We need the pin on which a robotic mower's front wheel turns, 30,000 of them a year. It passes through two plastic cheeks with 6.1 mm holes. They are 3 mm thick and 34.4 apart, so 40.5 mm over their outer faces at the pin's height; those faces spread by 1 degree each toward the ground. Between them runs the wheel's hub, 33.6 long, with a bore of 6.2 mm in the middle that opens to 6.6 at its ends.

Hitting a kerb loads the wheel with 300 N. The pin lives in wet grass, must not work loose, and should come out for a new wheel.

The hub's bore is narrowest in the middle, so the worst load lands there. Over 37.5 mm between the cheeks' centres, 300 N bends the pin with 2.8 N m. At 5.95 mm diameter that is about 136 MPa, below the 210 MPa or so at which even soft 304 stainless yields. The same steel stands up to wet grass.

It is a plain headed pin, which suits cold heading from wire: no chips, and a rolled groove instead of a cut one. The head is 11 mm across and 1.8 thick, and bears on one cheek. At the other end a standard 5 mm E-clip sits in a groove that starts 40.8 mm from the head. That leaves 0.3 mm over the cheeks at the pin's height, enough for their slant under the head and clip. The pin ends 43.5 mm from the head with a small chamfer to find the holes. It is blackened.

The part in CadQuery (millimetres):

```python
"""Caster axle."""

import cadquery as cq

CASTER_AXLE_D = 6
FORK_W = 39
AXLE_CLIP = (5, 11, 0.7)
CLIP_PLAY = 0.05
CASTER_AXLE = (CASTER_AXLE_D, (11, 1.8), FORK_W + 4.5, AXLE_CLIP, FORK_W + 1.8)


def headed_pin(d, head, length, clip, groove_at):
    """A headed pin that stands on the underside of its head, with a groove for an E-clip."""
    r = d / 2 - 0.025
    shank = cq.Workplane("XY").circle(r).extrude(length).faces(">Z").edges().chamfer(0.5)
    groove = (
        cq.Workplane("XY", origin=(0, 0, groove_at))
        .circle(d / 2 + 1)
        .circle(clip[0] / 2)
        .extrude(clip[2] + CLIP_PLAY)
    )
    return (
        cq.Workplane("XY")
        .circle(head[0] / 2)
        .extrude(-head[1])
        .faces("<Z")
        .edges()
        .fillet(0.5)
        .union(shank)
        .cut(groove)
    )


axle = headed_pin(*CASTER_AXLE)

result = axle
```
